- Purpose: stops dust from passing round the filter of a robot vacuum on its way to the blower.
- Sits between the filter's frame and the bin's rear wall. Datum: the middle of the frame.
- Frame: 64 wide, 39 high, 2 mm corners; the rim toward the gasket is 1.5 wide. On each side a rib, 33 high and 2 deep, widens that rim by 1.6, which makes the frame 67.2 wide there.
- Wall: an air window 56 × 26, centred 0.9 above the datum. The bin's floor lies 19.5 below it.
- Gap: the wall leans, so it is 1.85 at the bottom and 2.25 at the top.
- The user pulls the filter up and slides it back down along the gasket for cleaning.
- Suction 1,200 Pa at most. Quantity: 50,000 a year.

The gap is uneven because the moulded wall has draft, so the gasket's thickness must suit both ends. At 3 mm, foam is squeezed by 38% at the bottom and 25% at the top. A 2 mm sheet would have nothing left to press with at the top, where the gap is 2.25.

The outside is 64 × 38.6, almost the frame's own size, and stops 0.2 above the bin's floor. The opening is 57 × 32, so it leaves the whole air window free. That makes a border of 3.5 at the sides and 3.3 above and below. The frame's rim covers the outer 1.5 of it at the sides and 1.3 above and below, so it still lands on foam if the filter sits a little aside. The ribs reach past the foam and add nothing to the seal.

I cut it in one piece from self-adhesive foam and stick it to the bin. There it stays when the filter is changed. The frame rubs along it each time, so wear of the foam needs a trial.

CAD program (build123d, mm):

```python
"""Filter gasket."""

from build123d import *

DRAFT = 0.6
FILTER_SIZE = (64, 39, 12)
ADD = Mode.ADD
ORIGIN = [(0, 0)]


def pads(w, h, places=ORIGIN, r=0):
    with BuildSketch() as s:
        with Locations(*places):
            RectangleRounded(w, h, r) if r else Rectangle(w, h)
    return s.sketch


def prism(sketch, z0, z1, mode=ADD, lean=DRAFT, plane=Plane.XY):
    """Extrudes a sketch from z0 to z1. It has its drawn size at z0 and narrows by lean toward z1."""
    way = plane.z_dir * (1 if z1 > z0 else -1)
    start = plane.offset(z0)
    solids = extrude(start * sketch, abs(z1 - z0), dir=way, mode=Mode.PRIVATE).solids()
    if lean:
        flanks = [[f for f in s.faces() if abs(f.normal_at().dot(way)) < 0.5] for s in solids]
        solids = [s.draft(f, Plane(start.origin, z_dir=way), lean) for s, f in zip(solids, flanks)]
    add(solids, mode=mode)


def slab(sketch, z0, z1, mode=ADD, plane=Plane.XY):
    """An extrusion without draft."""
    prism(sketch, z0, z1, mode, 0, plane)


def flat_piece(sketch, t):
    with BuildPart() as p:
        slab(sketch, 0, t)
    return p.part


w, h, t = FILTER_SIZE

result = flat_piece(pads(w, h - 0.4, r=2) - pads(w - 7, h - 7, r=1), 3)
```
